The rear window of our machine enclosure ends below the top rail, so its top edge has no frame to hold it; its sides stand only 6 mm deep in the posts' slots. Two of these on each rear post must keep it from being pushed out. That makes 80 a year.

Datum: the post's axis, with y to the rear and x toward the pane. The post is 30 x 30 mm. In its rear slot, at x = 0, sits an M6 nut. The pane is 5 mm polycarbonate, centred on y = 0. It has an 8 mm hole at x = 37, through which an M6 screw with washer comes from the front.

The pane grows when warm and must be free to slide a little in its slots. Expect someone to lean on it by hand now and then.

The holder has to step from the post's rear face at y = 15 to the pane's back at y = 2.5. In sheet metal that would be a joggle with a loose nut behind it. Milled from 6061 flat bar, the step comes from one pocket, and the thick end holds the thread itself: 17.5 mm of metal for the M6 screw.

The foot on the post is 5 mm thick, with a 6.6 mm hole for the screw into the slot nut. The step begins at x = 18, which leaves 3 mm beside the post, so the holder can't jam on it before it is pulled flat.

The holder is 24 mm high, so the pane is backed round its hole. The pane's 8 mm hole leaves 1 mm all round the screw for warm growth, provided that the screw is tightened only lightly. So light a grip doesn't lock a screw, and the machine's axes shake the enclosure: a plain M6 screw can work loose and let go of the pane. The four pane screws are therefore M6 with a nylon locking patch, which grips in the holder's thread however lightly the head bears. The screw starts freely by hand, but after a few turns the patch makes it stiff, long before the head bears, so it is driven only until its washer touches the pane. Liquid threadlocker is no substitute, as it can crack polycarbonate. The model below shows only the holder, without any screws.

CAD program (CadQuery, mm):

```python
"""Pane holder. Reaches from a post's rear slot to the back of the pane; about the post's core."""

import cadquery as cq

CLEAR = {3: 3.4, 4: 4.5, 5: 5.5, 6: 6.6, 8: 9}
POST = 30
PANE_T = 5
PANE_HOLDER_H = 24
PANE_HOLDER_T = 5
PANE_HOLDER_STEP = 18
PANE_BOLT = 37

back = POST / 2 + PANE_HOLDER_T
holder = (
    cq.Workplane("XZ", origin=(PANE_BOLT / 2, back, 0))
    .rect(PANE_BOLT + PANE_HOLDER_H, PANE_HOLDER_H)
    .extrude(back - PANE_T / 2)
    .edges("|Y")
    .fillet(3)
    .cut(cq.Workplane("XY").box(2 * PANE_HOLDER_STEP, POST, PANE_HOLDER_H))
)
holder = holder.faces(">Y").workplane(origin=(0, back, 0)).hole(CLEAR[6])
holder = holder.faces(">Y").workplane(origin=(PANE_BOLT, back, 0)).hole(6)  # M6 thread, for a screw with a nylon locking patch

result = holder
```
